Children will pick a half-kilogram robot up by its servo leads. The part where the lead leaves the servo's case must take that pull, about 5.2 N, and keep it off the solder joints.

Measure from the servo's axis (y 0, outward along the lead) and from the plane where the case's base closes (z 0); x 0 is the lead's middle. The lead is flat, 3.3 × 1.1 mm, with its centre at z 1.85. The case wall lies between y 6.8 and 8.0. Its opening is 5.2 mm wide and 4 mm high, open at z 0 until the base goes on. Inside, a circuit board ends at y 4.2 and a screw column begins at x 3.15. Outside the wall is a recess, wider than the opening, that ends at y 10.

The lead is bent often, indoors. 60,000 a year.

A soft piece bonded to the lead spreads the pull, so TPE is moulded directly onto it, with the lead lying in the mould's parting face. Over 6.6 mm of length the bond covers about 52 mm², and 5.2 N is only 0.1 MPa.

The shape is a spool around the case wall. The neck is 5.2 mm wide and 4 mm high and fills the opening. Inside, a flange 1.3 mm thick takes the pull. It is 6.2 mm wide, 0.5 mm more than the opening on each side, which just clears the screw column at 3.1 against 3.15 mm. It cannot grow sideways, so it grows upward to 6 mm, 2 mm above the opening. Together that gives about 16 mm² against the wall, or 0.3 MPa.

The flange is soft and must move 0.1 mm before it meets the wall. Copper cores that ran straight from it to their pads at y 2.6 would go taut first, and the solder joints would take the pull. So the cores are soldered with 3.8 mm of their length free over those 2.8 mm. This 1 mm of slack bows them about 1 mm toward the base, which is hollowed there and lies 2.1 mm below them. It is enough: at 0.3 MPa a TPE with a modulus of 5 MPa gives 6% of the flange's 1.3 mm, or 0.08 mm. With the 0.1 mm gap, and as much again for shear round the lead, the lead moves about 0.3 mm, and the cores stay slack.

Outside, a collar of the same width runs from y 8 to 12. It stops the lead from being pushed in and supports it for 2 mm beyond the case. The open side of the hole lets the grommet slide in before the base closes it.

The model, in CadQuery:

```python
"""Lead grommet. It is moulded onto the lead and bonds to it; its flange inside the case takes every pull, as the cores behind it are soldered with 1 mm of slack."""

import cadquery as cq

P = 10  # connector pitch
RIB_D = 2
BASE_TOP = -13
CORE = 1.1
GROMMET_NECK, GROMMET_H, GROMMET_FLANGE = 5.2, 4, (5.4, 6.7)
SERVO_BOARD_Z = -10.6
LEAD_Z = SERVO_BOARD_Z - CORE / 2  # the lead lies just under the board's level; its cores bow toward the base between flange and pads

neck = cq.Workplane("XY", origin=(0, GROMMET_FLANGE[1], 0)).box(
    GROMMET_NECK, P - GROMMET_FLANGE[1], GROMMET_H, centered=(True, False, False)
)
flange = cq.Workplane("XY", origin=(0, GROMMET_FLANGE[0], 0)).box(
    GROMMET_NECK + 1, GROMMET_FLANGE[1] - GROMMET_FLANGE[0], GROMMET_H + 2, centered=(True, False, False)
)
pad = (
    cq.Workplane("XY", origin=(0, P - RIB_D, 0))
    .box(GROMMET_NECK + 1, RIB_D + 2, GROMMET_H, centered=(True, False, False))
    .edges("|Z")
    .fillet(0.6)
)

# A length of the servo's lead, where it lies in the grommet.
flat_lead = (
    cq.Workplane("XZ", origin=(0, 0, LEAD_Z - BASE_TOP))
    .slot2D(3 * CORE, CORE)
    .extrude(-2 * P)
)

grommet = neck.union(flange).union(pad).cut(flat_lead)

result = grommet
```
